- Job: the fixed base of a robot joint's brake. It holds two guide pins, on which a catch slides up into a ratchet, and two springs that lift the catch.
- Datum: the joint's axis and the flat deck that the plate lies on; the brake lies toward -x.
- Guide pins: 4.03 mm press ends at (-24, ±17). Their pitch must match the catch's bushes, which have 0.17 mm of play.
- Springs: 4 mm outside, at (-21, ±24). They need 3.0 mm of length when the catch is down, with its underside 4.5 mm above the deck.
- Fixing: two M3 threads in the deck at (-35.7, ±35.7), for hexagon standoffs 5 across flats.
- Turning parts 36 mm across begin 2 mm above the deck.
- Load: 137 N sideways on the catch, 24 mm from the axis.
- 900 a year.

The catch must slide freely with 0.17 mm of play, so what counts most is the pitch of the two guide pins. I laser-cut the outline and then drill and ream the pin holes on a mill in one set-up; a laser-cut hole wouldn't hold a press fit.

The plate is 4 mm of C45. That gives each pin a grip as long as its diameter against the 137 N, and leaves 0.5 mm under the lowered catch. Spring pockets 2.5 mm deep add the rest of the 3.0 mm that the springs need, and leave 1.5 mm under the springs' rims.

A 42 mm arc is cut out round the axis, 3 mm clear of the turning parts. Two arms, 7.2 mm wide, run out to the deck's threads, where the standoffs clamp the plate.

The part in FreeCAD (millimetres):

```python
"""Brake plate large. It carries the guide pins and the springs, and two standoffs clamp it to the deck."""

import math
import FreeCAD as App
import Part
from FreeCAD import Vector

BULKHEAD_BORE = 42
PLATE_T, POST_LUG, POST_HOLE, PLATE_BOSS = 4, 7.2, 3.2, 12
PIN_R = 24
GUIDE_Y = 17
GUIDE_D = 4
TIP_X = -21
TIP_Y = 24
SPRING_D = 4
SPRING_POCKET = 2.5

posts, post_r = (45, 135, 225, 315), 50.5

DOWN = Vector(0, 0, -1)


def around(r, angles, z=0):
    return [Vector(r * math.cos(math.radians(a)), r * math.sin(math.radians(a)), z) for a in angles]


def cutters(holes):
    """The solids that a list of holes takes away."""
    solids = []
    for place, d, depth in holes:
        shank = Part.makeCylinder(d / 2, depth + 0.5, place + Vector(0, 0, 0.5), DOWN)
        point = Part.makeCone(d / 2, 0, 0.3 * d, place + DOWN * depth, DOWN)
        solids.append(shank.fuse(point))
    return solids


GUIDE_PLACES = [Vector(-PIN_R, y, 0) for y in (-GUIDE_Y, GUIDE_Y)]
SPRING_PLACES = [Vector(TIP_X, y, 0) for y in (-TIP_Y, TIP_Y)]


def brake_posts():
    """The two standoffs beside the brake, in the brake's own frame."""
    half = 180 / len(posts)
    return around(post_r, (180 - half, 180 + half))


def mirrored(*half):
    return [Vector(x, -y, 0) for x, y in half] + [Vector(x, y, 0) for x, y in reversed(half)]


def post_arms(root):
    """From (x, y) on each side out to the standoff."""
    arms = []
    for post in brake_posts():
        start = Vector(root[0], math.copysign(root[1], post.y), 0)
        along = (post - start).normalize() * (POST_LUG / 2)
        side = Vector(-along.y, along.x, 0)
        outline = Part.Wire([
            Part.LineSegment(start - side, post - side).toShape(),
            Part.Arc(post - side, post + along, post + side).toShape(),
            Part.LineSegment(post + side, start + side).toShape(),
            Part.LineSegment(start + side, start - side).toShape(),
        ])
        arms.append(Part.Face(outline).extrude(Vector(0, 0, PLATE_T)))
    return arms


def brake_plate_holes():
    top = Vector(0, 0, PLATE_T)
    return ([(top + p, GUIDE_D, PLATE_T + 1.5) for p in GUIDE_PLACES]
            + [(top + p, SPRING_D + 0.2, SPRING_POCKET) for p in SPRING_PLACES]
            + [(top + p, POST_HOLE, PLATE_T + 1) for p in brake_posts()])


back, front = -PIN_R - PLATE_BOSS / 2, TIP_X + SPRING_D + 0.5
points = mirrored((back, TIP_Y - 1), (TIP_X - 3, TIP_Y + 5), (front, TIP_Y + 5))
plate = Part.Face(Part.makePolygon(points + points[:1])).extrude(Vector(0, 0, PLATE_T))
plate = plate.fuse(post_arms((back + POST_LUG / 2, GUIDE_Y))).removeSplitter()
plate = plate.cut(Part.makeCylinder(BULKHEAD_BORE / 2, PLATE_T + 2, Vector(0, 0, -1)))
plate = plate.cut(cutters(brake_plate_holes()))

result = plate.removeSplitter()
Part.show(result)
```
